- Two pipe clamps hold a welding robot's cable bundle on its arm. This part lies on the outer half of each clamp, under the screw heads.
- The clamp half is polypropylene, with a flat top of 56 × 70 mm.
- Six M5 cap screws, with 8.5 mm heads, pass through it. From the centre they lie at ±22.5 mm across, and at −26, 0 and 26 mm along.
- Each screw pulls with up to 1.5 kN.
- The arm swings all day, among spatter and dust.
- 3,000 a year, two for each robot.

Without a plate, each head would press on about 33 mm² of polypropylene: 1,500 / 33 = 45 MPa, enough to make it creep and the screw go slack. Spread over the clamp's top, six screws give 9,000 / 3,780 = 2.4 MPa on average.

The plate is 4.76 mm S235 sheet, stiff enough to bridge between the screws. A flat outline with six 5.5 mm holes needs no tool, so it is laser cut, and zinc plated against rust.

It is 58 mm wide, which leaves 3.75 mm of steel outside each hole and keeps the heads wholly on the plate. Its 70 mm length matches the clamp. The corners have a 4 mm radius, so that they don't catch a sleeve or a hand.

CAD program (build123d, mm):

```python
"""Clamp plate."""

import math
from build123d import *

def grid(xs, ys):
    return [(x, y) for x in xs for y in ys]


CLEAR = {3: 3.4, 4: 4.5, 5: 5.5, 6: 6.6, 8: 9, 10: 11, 12: 13.5, 16: 18}
THICK_SHEET = 4.76
CLAMP_SIZE = (56, 70, 24)
CLAMP_SCREWS = grid((-22.5, 22.5), (-26, 0, 26))
AXES = {"X": (Plane.YZ, 1), "Y": (Plane.XZ, -1), "Z": (Plane.XY, 1)}
CUT, CENTRE = Mode.SUBTRACT, ((0, 0),)


def plane(axis, t):
    base, sign = AXES[axis]
    return base.offset(sign * t)


def point(axis, t, at=(0, 0)):
    return plane(axis, t).from_local_coords(Vector(*at))


def polygon(points):
    return Face(Wire.make_polygon(points))


def revolved(axis, profile, at=(0, 0)):
    section = polygon([point(axis, t, (at[0] + d / 2, at[1])) for d, t in profile])
    return Solid.revolve(section, 360, Axis(point(axis, 0, at), point(axis, 1)))


def turned(axis, profile, points=CENTRE, mode=Mode.ADD):
    add([revolved(axis, profile, at) for at in points], mode=mode)


def rod(axis, d, a, b, points=CENTRE, mode=Mode.ADD, taper=0):
    turned(axis, [(0, a), (d, a), (d - 2 * abs(b - a) * math.tan(math.radians(taper)), b), (0, b)], points, mode)


def hole(axis, d, a, b, points=CENTRE):
    rod(axis, d, a, b, points, CUT)


with BuildPart() as plate:
    with BuildSketch():
        RectangleRounded(CLAMP_SIZE[0] + 2, CLAMP_SIZE[1], 4)
    extrude(amount=THICK_SHEET)
    hole("Z", CLEAR[5], 0, THICK_SHEET, CLAMP_SCREWS)

result = plate.part
```
